Body of the electronics cabinet on a tracked robot's hull; lid and front door are separate. Hosed daily, IP55. 100 a year.

Datum: hull's front face (b = distance behind) and deck top (h = height).
- Hull 386 wide; M6 side threads at b 44 and 232, h -26. Seal on the deck, 2 high when squeezed.
- A turntable sweeps to b 270. Lid top at h 386.
- Lid and door gaskets lie on 3 mm frames, welded flush inside the body's top edge (h 382) and front edge (b 0).
- Both sides: door screws M4, b 8, h 86, 260, 303; lid screws M4, b 27 and 249, h 366; lifting handle M5, b 101 ±48, h 68 ±14, 200 N up.
- Left side: 22 mm units at b 62, h 156; b 122, h 236; b 52, h 251.
- Rear: electronics plate on standoffs (7.1 holes) at ±95, h 38 and 349; lamps at ±157, h 136, M4 at ±55, 12 mm lead hole; M16 gland central, h 17.

Lid and door close the top and front, so the body needs only three walls. Their gaskets lie on the welded frames, as the sheet's own 2 mm edge is too narrow to seal on. One sheet folded twice into a U gives them with no seam at the rear corners.

I use 2 mm 5052, which folds without cracking and keeps weight down. The rear wall stands at b 265, 5 clear of the turntable. Inside it is 387 wide, 0.5 more than the hull on each side, as room for coating and bending error.

The rear wall ends 2 above the deck, on the squeezed seal. The sides run on 44 below the deck as skirts, so water runs off outside the joint, and the M6 screws go through them. The deck's seal doesn't reach along the sides, so a bead of sealant must close the 0.5 gap between skirt and hull against a jet from below.

Sheet of 2 mm is too thin to tap. The M4 and M5 points therefore get 5.4 and 6.4 holes for pressed-in nuts, and the handles pull on four each. Every hole is laser cut in the flat blank.

The model, in CadQuery:

```python
"""Cabinet.

Origin on the floor under the turntable's axis, +x forward, +y left, +z up: b = 542 - x, h = z - 284.
"""

import cadquery as cq

SIDES = (-1, 1)  # right, left
CLEAR = {3: 3.4, 4: 4.5, 5: 5.5, 6: 6.6, 8: 9, 10: 11, 12: 13.5}  # ISO 273 medium
CLINCH = {3: (4.2, 6.3, 1.5), 4: (5.4, 7.9, 2), 5: (6.4, 8.7, 2), 6: (8.7, 11, 4)}  # shank, body and height of self-clinching nuts
PANEL = 2  # cabinet and lid
NEST = 0.5  # room on each side where one folded piece goes over another, for powder and bending
SEAL_GAP = 2
HULL_Y = 193
HULL_X = 542
HULL_Z = (100, 276)
DECK_T = 8
DECK_Z = HULL_Z[1] + DECK_T
SKIRT_Z, SKIRT_SCREW_Z = 240, 258
CABINET_IN = HULL_Y + NEST  # inside the cabinet
CABINET_X, CABINET_Y, CABINET_TOP = (277, HULL_X + SEAL_GAP + PANEL), CABINET_IN + PANEL, 670
SEAL_FRAME_TOP = CABINET_TOP - PANEL - SEAL_GAP
CABINET_SCREWS = (310, 498)
DOOR_SCREW_X = 534
STRAP_Z = (544, 587)
DOOR_SCREWS = [(DOOR_SCREW_X, z) for z in (370, *STRAP_Z)]
LID_SCREWS = [(x, 650) for x in (293, 515)]
SIDE_HANDLE = (441, 352)
SIDE_HANDLE_HOLES = [(e * 48, s * 14) for e in SIDES for s in SIDES]
LAMP_Y = 157
LAMP_Z = 420
LAMP_SCREW = 55
ISOLATOR, CHARGE_SOCKET, STOP_BUTTON = (480, 440), (420, 520), (490, 535)  # x, z on the left wall
PLATE_SCREWS = [(s * 95, z) for s in SIDES for z in (322, 633)]
SWITCH_CABLE_Z = DECK_Z + 17


def drill_sides(spots, d):
    """Holes at (x, z), through both side walls."""
    return cq.Workplane("XZ").pushPoints(spots).circle(d / 2).extrude(CABINET_Y + 1, both=True)


def drill_back(spots, d):
    """Holes at (y, z), through the back wall."""
    return cq.Workplane("YZ", origin=(CABINET_X[0], 0, 0)).pushPoints(spots).circle(d / 2).extrude(PANEL)


PANEL_HOLE = 22.5  # IEC 60947-5-1


def make_cabinet():
    x0, top = CABINET_X[0], SEAL_FRAME_TOP

    # folded sheet, with an inside bend radius of PANEL
    cabinet = (
        cq.Workplane("XY")
        .box(HULL_X - x0, 2 * CABINET_Y, top - SKIRT_Z, centered=(False, True, False))
        .translate((x0, 0, SKIRT_Z))
        .edges("|Z and <X")
        .fillet(2 * PANEL)
        .faces("<Z or >Z or >X")
        .shell(-PANEL)
    )

    # the back and its bends end above the deck
    below_back = (
        cq.Workplane("XY")
        .box(2 * PANEL, 2 * CABINET_Y, DECK_Z + SEAL_GAP - SKIRT_Z, centered=(False, True, False))
        .translate((x0, 0, SKIRT_Z))
    )
    cabinet = cabinet.cut(below_back)

    panel_holes = (
        cq.Workplane("XZ", origin=(0, CABINET_Y, 0))
        .pushPoints([ISOLATOR, CHARGE_SOCKET, STOP_BUTTON])
        .circle(PANEL_HOLE / 2)
        .extrude(PANEL)
    )
    return (
        cabinet.cut(panel_holes)
        .cut(drill_sides([(x, SKIRT_SCREW_Z) for x in CABINET_SCREWS], CLEAR[6]))
        .cut(drill_sides(DOOR_SCREWS + LID_SCREWS, CLINCH[4][0]))
        .cut(drill_sides([(SIDE_HANDLE[0] + x, SIDE_HANDLE[1] + z) for x, z in SIDE_HANDLE_HOLES], CLINCH[5][0]))
        .cut(drill_back(PLATE_SCREWS, 7.1))
        .cut(drill_back([(s * LAMP_Y, LAMP_Z + e * LAMP_SCREW) for s in SIDES for e in SIDES], CLINCH[4][0]))
        .cut(drill_back([(s * LAMP_Y, LAMP_Z) for s in SIDES], 12))
        .cut(drill_back([(0, SWITCH_CABLE_Z)], 16.5))  # M16 gland
    )


result = make_cabinet()
```
